- Carries a floodlight head between two arms, above a stand.
- Datum: middle of the stand's flat top, 30 mm wide. One M6 bolt clamps the yoke there, and the yoke turns about it.
- Pivot axis: level, 127.5 mm up. An 8 mm bush passes through each arm.
- The head's rubber pivot washers need inner faces 224 mm apart.
- The head is 222 mm wide and sweeps 108 mm from the axis. It must be stopped before a full turn, to save its cord.
- Off the stand, the yoke bolts to plates with two M6 bolts 110 to 125 mm apart.
- Loads: 30 N at the centre bolt when the lamp is snatched up; a 2 N m knock about the pivots.
- Outdoors. 50,000 a year.

A bent strip does this with no welding. I take 22 x 3 mm S355, pierced and cropped, bent in a U-tool, deburred and powder coated.

Treated as a beam between the arms, it sees 30 x 227 / 4 = 1.7 N m at the centre hole. The modulus left there is 23.1 mm³, so the stress is 74 MPa.

With square corners, nothing on the strip would stop the head. So the strip leaves the flat at 60 degrees and turns upright 56 mm up, and the head's front edge meets these slants.

The eyes are 8.4 mm for the bushes, in round ends. The centre hole is 6.6 mm. Two slots of 17 x 6.6 mm, 59 mm from the middle, accept bolts 107.6 to 128.4 mm apart, and they end 5 mm before the bends.

CAD program (CadQuery, mm):

```python
"""Yoke."""

from math import radians, tan
import cadquery as cq

SIDES = (-1, 1)
STRIP_W, STRIP_T, STRIP_HOLE, EYE_D = 22, 3, 6.6, 8.4
YOKE_W, YOKE_H, YOKE_FLAT, YOKE_SLANT = 227, 127.5, 164, 60
YOKE_FOOT_R, YOKE_KNEE_R = 15, 30
SLOT_X, SLOT_L = 59, 17
KNEE_Z = STRIP_T / 2 + (YOKE_W - YOKE_FLAT) / 2 * tan(radians(YOKE_SLANT))


def bent_block(offset):
    """Solid block bounded by the strip's centre line, moved outward by offset."""
    foot_x = YOKE_FLAT / 2 + offset * tan(radians(YOKE_SLANT / 2))
    knee_x = YOKE_W / 2 + offset
    knee_z = KNEE_Z - offset * tan(radians((90 - YOKE_SLANT) / 2))
    half = [(foot_x, STRIP_T / 2 - offset), (knee_x, knee_z), (knee_x, YOKE_H)]
    return (
        cq.Workplane("XZ")
        .polyline([(-x, z) for x, z in half[::-1]] + half)
        .close()
        .extrude(STRIP_W / 2, both=True)
        .edges("|Y").edges(">>Z[-2]")
        .fillet(YOKE_KNEE_R + STRIP_T / 2 + offset)
        .edges("|Y").edges("<Z")
        .fillet(YOKE_FOOT_R + STRIP_T / 2 + offset)
    )


# Bent strip with a round eye at each end
yoke = bent_block(STRIP_T / 2).cut(bent_block(-STRIP_T / 2))
for s in SIDES:
    eye = (
        cq.Workplane("YZ", origin=(s * YOKE_W / 2 - STRIP_T / 2, 0, YOKE_H))
        .circle(STRIP_W / 2)
        .extrude(STRIP_T)
    )
    yoke = yoke.union(eye)
eye_holes = (
    cq.Workplane("YZ", origin=(0, 0, YOKE_H))
    .circle(EYE_D / 2)
    .extrude(YOKE_W, both=True)
)
yoke = yoke.cut(eye_holes)

# Centre hole and slots in the flat
centre_hole = cq.Workplane("XY").circle(STRIP_HOLE / 2).extrude(STRIP_T)
slots = (
    cq.Workplane("XY")
    .pushPoints([(s * SLOT_X, 0) for s in SIDES])
    .slot2D(SLOT_L, STRIP_HOLE)
    .extrude(STRIP_T)
)

result = yoke.cut(centre_hole).cut(slots)
```
